Current of 7.8 A has to reach the lower end of a furnace's heating wire, which may run at 1,290 °C, from an M3 ring lug in the cool base, and this conductor carries it with little heat of its own. Measured from the underside and axis of the ceramic pot that bears the wire, the 1.1 mm iron-chromium-aluminium wire ends in a straight run outward from 52 to 61 mm, 5.55 mm up, and the pot, 103 mm across with an 8 mm floor, can take a blind hole in its side for support. The way down is a ceramic tube of 3.5 mm bore, 69.5 mm out in the same upright plane, ending 68.4 mm below the pot, and the lug goes on beneath it between two nuts; 3,000 a year.

A 3 mm rod is the thickest round size that slides easily through the tube. Its section is 7.4 times the wire's, so it makes about 12.5 W/m where the wire makes 93. The same iron-chromium-aluminium alloy welds to the wire and survives beside it.

The rod is bent once, on a 4.5 mm radius. Its level arm lies 3.5 mm above the pot's underside, so its top just touches the wire's straight end along the weld. The arm goes on 10.5 mm into the pot's floor, which holds the joint still while the lug is tightened.

The upright leg drops 81.9 mm and comes out 10 mm below the tube. Its last 14 mm carry an M3 thread. Nut, lug, spring washer and second nut take 7.2 mm of that.

The part in FreeCAD (millimetres):

```python
"""Short lead.

The origin is where the centrelines of the leg and the arm meet: 69.5 mm out from
the pot's axis and 3.5 mm above its underside. Z points up, and the arm runs to -X, into the pot.
"""

import FreeCAD as App
import Part
from FreeCAD import Vector

T = 1.2
BASE_H = 100
FOOT_H = 12
PILLAR_L = 20
PLATE_T = 1.5
SPACER_L = 9
FLOOR_H = 30
FLOOR_SEAT = 6.5
CARRIER_D = 103
RIB_R = 41
BLANKET = 12
LEAD_D = 3
LEAD_BEND = 4.5
LEAD_END = 10
ANCHOR_Z = 3.5
SHEATH_DROP = 12
MID_Z = FOOT_H + T + BASE_H / 2
DECK_Z = MID_Z + BASE_H / 2
PLATE_Z = DECK_Z + PILLAR_L
SHELL_Z = PLATE_Z + PLATE_T + SPACER_L
HEARTH_Z = SHELL_Z + T + FLOOR_H
CARRIER_Z = HEARTH_Z - FLOOR_SEAT
SHEATH_Z = DECK_Z - T - SHEATH_DROP
LEAD_R = CARRIER_D / 2 + 1.5 * BLANKET  # from the pot's axis to the tube's, which stands below the middle of the second layer of fibre blanket round the pot
drop = CARRIER_Z + ANCHOR_Z - SHEATH_Z + LEAD_END

upright = Part.makeCylinder(LEAD_D / 2, drop - LEAD_BEND, Vector(0, 0, -drop))
section = Part.Face(Part.Wire(Part.makeCircle(LEAD_D / 2, Vector(0, 0, -LEAD_BEND))))
bend = section.revolve(Vector(-LEAD_BEND, 0, -LEAD_BEND), Vector(0, -1, 0), 90)
arm = Part.makeCylinder(LEAD_D / 2, LEAD_R - RIB_R - LEAD_BEND, Vector(-LEAD_BEND, 0, 0), Vector(-1, 0, 0))
rod = upright.multiFuse([bend, arm]).removeSplitter()

result = rod
Part.show(result)
```
